Upper end plate of a solar-panel cleaning robot, joining frame, wheels and drive. Positions are (across from the middle, height above the module frame) in mm.
- Inner face: wheel-bearing housings at (±120, 45), spigot Ø39.94 x 2, four M5 on Ø53; a Ø20 spacer turns through each.
- Inner face: motor at (0, 190), spigot Ø36 x 3, four M5 on Ø50 at 45°.
- Outer face: Ø63 pulleys run 1 mm off it; idler screw M6 at (2.5, 49); case posts M5 at (±160, 85 and 130). The belt space must stay shut towards the inside.
- Rails at ±126, undersides at 155: upright Ø5 pins, and bracket screws M6 at heights 117 and 135.
- Brush slide: M6 at (±44, 94) and (44, 42); M5 at (45, 144) and (67, 144).
- Guide bar below, top at 12, M6 at 0 and ±100. It brings 250 N along the beam, acting 12.5 below the module frame's top.
- Outdoors; low mass; 400 a year.

The plate has to place shafts, motor and rails true to each other, so I mill it from a laser-cut 6061-T6 blank. It is 10 mm thick, which leaves 2 mm on each side of the M6 threads in its lower edge. Between the rails a lobe rises to the motor, up to 228.

The motor's screw heads sink 5.5 mm into the outer face, because the pulley runs 1 mm away. The housing recesses are 2.2 deep for a 2 mm spigot, so each housing seats on its flange.

To save mass, pockets go 8 mm deep from the outer face. Their 2 mm floors keep the belt space shut, which windows would not.

The guide load bends the plate. At height 94 the moment is 250 × 106.5 = 26.6 N m. The ribs and floors left there have about 10,200 mm⁴, so the mean stress is some 18 MPa.

The model, in build123d:

```python
"""Gear plate: the upper end plate, drawn with x across, y up from the module frame's top and z inboard from the plate's inner face."""

import math
from build123d import *

PITCH = {2.5: 0.45, 3: 0.5, 4: 0.7, 5: 0.8, 6: 1, 8: 1.25}
CLEAR = {2.5: 2.7, 3: 3.4, 4: 4.5, 5: 5.5, 6: 6.6, 8: 9}
CORE = {2.5: 2.05, 3: 2.5, 4: 3.3, 5: 4.2, 6: 5, 8: 6.8}
RAIL_L = 1510
RAIL_X = 126
RAIL_H = 155
ANGLE_HOLES = (20, 38)
PLATE_W, PLATE_T, PLATE_H, PLATE_R = 330, 10, 12, 2
LOBE_FOOT, LOBE_TOP, LOBE_H, LOBE_R = 78, 30, 228, 8  # the gear plate rises to the motor
NOTCH_W, NOTCH_H = 24, 136  # of an outline without the lobe; not used here
LIGHTENINGS = (((85, 108), (62, 52)), ((70, 48), (32, 56)), ((136, 94), (30, 24)))  # middle and size of the pockets on each side
GEAR_POCKETS = (((0, 108), (68, 84)), ((24, 40), (22, 40)))  # more pockets; the first is in the middle
LIGHTENING_R = 6
POCKET_DEPTH = 8
FRAME_PIN_IN = 10
POST_W = 10
POST_HOLES = (85, 130)
POST_X = (PLATE_W - POST_W) / 2
FLANGE_PCD = 53
PILOT_D = 40
PILOT_L = 2
PILOT_DEPTH = PILOT_L + 0.2  # of the recess: a housing seats on its flange alone
SEAL_D = 28
WHEEL_D = 90
WHEEL_X, WHEEL_H = 120, WHEEL_D / 2
BAR_SCREWS = (-100, 0, 100)
EDGE_THREAD = 11.5
MOTOR_H = 190
MOTOR_BOSS = 36
MOTOR_PCD = 50
HEAD_BORE, HEAD_DEPTH, BOSS_PLAY = 9.5, 5.5, 0.1  # counterbore for M5
IDLER_H = 49
IDLER_THROW = 2.5
PIN_D = 5
GUIDE_PIN_X = 44
GUIDE_PIN_H = (42, 94)
GUIDE_PINS = [(GUIDE_PIN_X, h) for h in GUIDE_PIN_H] + [(-GUIDE_PIN_X, GUIDE_PIN_H[1])]
LIFT_X = 56
LUG_L = 16
LUG_H = 136
LUG_HOLES = 11
UNDER = (Align.CENTER, Align.CENTER, Align.MAX)
SIDES = (1, -1)


def square_of(pcd):
    """Four holes on a bolt circle."""
    reach = pcd / 2 * math.sqrt(0.5)
    return [(reach, reach), (-reach, reach), (-reach, -reach), (reach, -reach)]


def cross_of(pcd):
    """Four holes on a bolt circle, on its axes."""
    return [(side * pcd / 2, 0) for side in SIDES] + [(0, side * pcd / 2) for side in SIDES]


def both_sides(x, h):
    return [(x, h), (-x, h)] if x else [(0, h)]


FLANGE_SCREWS = cross_of(FLANGE_PCD)
WHEEL_AXES = [(side * WHEEL_X, WHEEL_H) for side in SIDES]
ANGLE_SCREWS = [(side * RAIL_X, RAIL_H - drop) for side in SIDES for drop in ANGLE_HOLES]
LUG_SCREWS = [(LIFT_X + side * LUG_HOLES, LUG_H + LUG_L / 2) for side in SIDES]
POST_SCREWS = [(side * POST_X, h) for side in SIDES for h in POST_HOLES]
MOTOR_SCREWS = [(x, MOTOR_H + h) for x, h in square_of(MOTOR_PCD)]


def holes(plane, points, diameter, depth=None):
    """Holes from a plane inward; without a depth they go right through."""
    with Locations(plane):
        with Locations(*points):
            if depth is None:
                Hole(diameter / 2, RAIL_L)
            else:
                Cylinder(diameter / 2, depth, align=UNDER, mode=Mode.SUBTRACT)


def blind_threads(plane, points, size, depth):
    """Tapped holes whose core hole runs two pitches further."""
    holes(plane, points, size, depth)
    holes(plane, points, CORE[size], depth + 2 * PITCH[size])


def flange_screws(centres):
    return [(x + u, h + v) for x, h in centres for u, v in FLANGE_SCREWS]


def housing_seats(plane, centres, depth=None):
    """Pilot recess, shaft hole and four M5 for each bearing housing; without a depth, the shaft hole goes right through."""
    holes(plane, centres, PILOT_D, PILOT_DEPTH)
    holes(plane, centres, SEAL_D, depth)
    holes(plane, flange_screws(centres), 5)


def plate_outline(lobe):
    """The plate's outline, with the lobe that rises to the motor; without the lobe, a notch takes its place."""
    middle = [(LOBE_FOOT, RAIL_H), (LOBE_TOP, LOBE_H)] if lobe else [(NOTCH_W / 2, RAIL_H), (NOTCH_W / 2, NOTCH_H)]
    right = [(PLATE_W / 2, PLATE_H), (PLATE_W / 2, RAIL_H)] + middle
    with BuildSketch() as outline:
        Polygon(*right, *[(-x, h) for x, h in right[::-1]], align=None)
        fillet([corner for corner in outline.vertices() if abs(corner.X) < LOBE_FOOT + 1], LOBE_R)
        fillet([corner for corner in outline.vertices() if abs(corner.X) > RAIL_X and corner.Y > RAIL_H - 1], PLATE_R)
    return outline.sketch


def plate_windows(windows):
    with BuildSketch() as outline:
        for middle, size in windows:
            with Locations(*both_sides(*middle)):
                RectangleRounded(*size, LIGHTENING_R)
    return outline.sketch


def plate_holes():
    holes(Plane.XY, ANGLE_SCREWS + GUIDE_PINS, 6)
    holes(Plane.XY, LUG_SCREWS, 5)
    holes(Plane.XZ.offset(FRAME_PIN_IN - RAIL_H), both_sides(RAIL_X, -PLATE_T / 2), PIN_D, FRAME_PIN_IN)
    blind_threads(Plane.XZ.offset(-PLATE_H), [(x, -PLATE_T / 2) for x in BAR_SCREWS], 6, EDGE_THREAD)


with BuildPart() as plate:
    extrude(plate_outline(True), amount=-PLATE_T)
    housing_seats(Plane.XY, WHEEL_AXES)
    plate_holes()
    extrude(Pos(0, 0, -PLATE_T) * plate_windows(LIGHTENINGS + GEAR_POCKETS), amount=POCKET_DEPTH, mode=Mode.SUBTRACT)
    holes(Plane.XY, [(0, MOTOR_H)], MOTOR_BOSS + BOSS_PLAY)
    holes(Plane.XY, MOTOR_SCREWS, CLEAR[5])
    holes(Plane.XY.offset(HEAD_DEPTH - PLATE_T), MOTOR_SCREWS, HEAD_BORE, HEAD_DEPTH)
    holes(Plane.XY, POST_SCREWS, 5)
    holes(Plane.XY, [(IDLER_THROW, IDLER_H)], 6)

result = plate.part
```
